- Holds a servo drive upright inside a machine's housing.
- Drive: 40 wide, 168 high, 135 deep, 0.8 kg. It is screwed on from its front through two 5 mm holes, 156 apart on its centreline, in a 4 thick flange.
- Datum: base top, on the drive's centreline, at the plane of its back; y points away from the drive.
- The drive's middle stands at z 91.
- The base has M5 threads at x ±13, y 17.
- Room: x ±24 and z up to 182. Behind the drive a pillar starts at y 32. No tool reaches behind the bracket once it is in.
- Static load, apart from handling and transport. Dry, warm air.
- 60 a year.

With so light a load, a single bend in 2 mm sheet will do. The sheet is bought galvanised, so the laser-cut blank needs no coating afterwards.

The upright is 44 wide and 178 high, a little more than the drive and 4 short of the limit. The foot runs 26 back, away from the drive, so its two 5.5 holes stay open to a key from above and it ends 6 before the pillar.

That leaves the drive hanging out over the heel. Its 7.8 N at 67 mm makes 530 N mm, which is about 21 MPa in the upright at its lower hole, and the foot screws hold it down easily.

Nobody can hold a nut behind the upright, so its two holes, at z 13 and 169, are 5.4 across for press-in M4 nuts. The bend has an inner radius of 2.

CAD program (OpenSCAD, mm):

```openscad
// Drive bracket. The origin is the brief's datum, but here x points away from the drive and y runs across it.
// BASE_Z, BASE_TOP and DRIVE_Z are heights above the bench under the machine, which lies 75 below the datum.

$fn = 96;
eps = 0.01;

CLEAR_M5 = 5.5;
SIDES = [-1, 1];
BASE_Z = 60;
BASE_T = 15;
BASE_TOP = BASE_Z + BASE_T;
BRACKET_T = 2;
BRACKET_BEND = 2;
CLINCH_HOLE = 5.4;  // for self-clinching nuts M4
DRIVE_Z = 166;
DRIVE_PITCH = 156;
DRIVE_BRACKET = [26, 178, 44];  // foot, height, width
DRIVE_FEET = [[17, -13], [17, 13]];


// A hole from the origin down along -z, open at both ends.
module drill(d, deep) {
    translate([0, 0, -deep - eps])
        cylinder(d = d, h = deep + 2 * eps);
}

// A bent bracket's section with its heel at the origin, the foot along x and the web along y.
module angle_section(foot, height) {
    outer = BRACKET_BEND + BRACKET_T;
    steps = $fn / 4;
    polygon(concat(
        [[foot, 0], [foot, BRACKET_T]],
        [for (i = [0 : steps]) let (a = 270 - 90 * i / steps)
            [outer + BRACKET_BEND * cos(a), outer + BRACKET_BEND * sin(a)]],
        [[BRACKET_T, height], [0, height]],
        [for (i = [0 : steps]) let (a = 180 + 90 * i / steps)
            [outer + outer * cos(a), outer + outer * sin(a)]]
    ));
}

module bracket() {
    difference() {
        rotate([90, 0, 0])
            linear_extrude(DRIVE_BRACKET[2], center = true)
                angle_section(DRIVE_BRACKET[0], DRIVE_BRACKET[1]);

        for (p = DRIVE_FEET)
            translate([p[0], p[1], BRACKET_T])
                drill(CLEAR_M5, BRACKET_T);

        for (k = SIDES)
            translate([0, 0, DRIVE_Z + k * DRIVE_PITCH / 2 - BASE_TOP])
                rotate([0, -90, 0])
                    drill(CLINCH_HOLE, BRACKET_T);
    }
}

bracket();
```
